- Carries purified helium or argon from a welded vessel to the outlet port of a gas purifier.
- Datum: floor of the port's socket. The vessel's socket floor lies 45.9 mm further along and 28 mm to the side; the two axes are parallel.
- Both sockets are 316L, 3.3 mm in bore and 3 mm deep, in thin stubs for welding.
- A 3.175 mm inlet tube starts on the vessel socket's axis, level with the datum. It runs straight for 12 mm, then bends away from this tube.
- 10 bar working, 20 bar without yielding, 1 L/min at most. The passage must be 1.5 mm or wider.
- Helium leakage of the whole gas path: 1e-9 mbar L/s at most. No rubber, plastic or grease.
- A carrier holds the port and takes the pipework's 150 N push. The vessel's end is fixed too.
- We need 500 a year.

The tube has to step 28 mm sideways within 45.9 mm and end square in two weld sockets. It is 316L, like the sockets, and bent from one length, so the only joints are the two end welds.

The size is 3.175 x 0.7 mm, which fits the sockets and leaves a 1.78 mm bore. At 20 bar the wall sees 2 × 1.775 / (2 × 0.7) = 2.5 MPa, so pressure hardly matters. The pipework's push would: across the step it gives 150 × 14 / 2.8 = 750 MPa, so the carrier must take it.

Both bends are 60 degrees at 10 mm radius, about three diameters, so one tool makes them. That leaves 9.1 mm straight at each end, 6.1 mm of it outside the socket for the weld. At 45 degrees only 1.8 mm would stay outside. At 90 degrees the straight between the bends would shrink from 20.8 to 8 mm, with little for the bender to grip.

CAD program (OpenSCAD, mm):

```openscad
// Outlet tube.

$fn = 96;

RECESS = 1.1;
PORT_X = [0, -28];  // inlet, outlet
TUBE_D = 3.175;
TUBE_WALL = 0.7;
PORT_TAIL = 14;
SOCKET_L = 3;
STUB_L = 5;
BASE_Y = 60;
BEND_R = 10;
BEND_ANGLE = 60;
TUBE_Y = RECESS + PORT_TAIL - SOCKET_L;
TUBE_L = BASE_Y - STUB_L + SOCKET_L - TUBE_Y;
OUTLET_STEP = -PORT_X[1];
step = OUTLET_STEP;

lead = (TUBE_L - step / tan(BEND_ANGLE)) / 2;
bend_y = lead - BEND_R * tan(BEND_ANGLE / 2);  // where the first bend starts
bend_steps = 24;
eps = 0.01;

// Stations along the centre line: [x, y, heading from +y towards +x]
function stations(over) = [
    [0, -over, 0],
    for (i = [0 : bend_steps])
        let (a = BEND_ANGLE * i / bend_steps)
        [BEND_R * (1 - cos(a)), bend_y + BEND_R * sin(a), a],
    for (i = [bend_steps : -1 : 0])
        let (a = BEND_ANGLE * i / bend_steps)
        [step - BEND_R * (1 - cos(a)), TUBE_L - bend_y - BEND_R * sin(a), a],
    [step, TUBE_L + over, 0]
];

// Round bar along the centre line, longer by over at both ends
module bent_rod(r, over = 0) {
    path = stations(over);
    n = $fn;
    last = (len(path) - 1) * n;
    points = [
        for (s = path, i = [0 : n - 1])
            let (t = 360 * i / n)
            [s[0] + r * cos(t) * cos(s[2]),
             s[1] - r * cos(t) * sin(s[2]),
             r * sin(t)]
    ];
    faces = [
        [for (i = [n - 1 : -1 : 0]) i],
        for (k = [0 : len(path) - 2], i = [0 : n - 1])
            let (j = (i + 1) % n)
            [k * n + i, k * n + j, (k + 1) * n + j, (k + 1) * n + i],
        [for (i = [0 : n - 1]) last + i]
    ];
    polyhedron(points = points, faces = faces, convexity = 4);
}

module tube() {
    difference() {
        bent_rod(TUBE_D / 2);
        bent_rod(TUBE_D / 2 - TUBE_WALL, over = eps);
    }
}

tube();
```
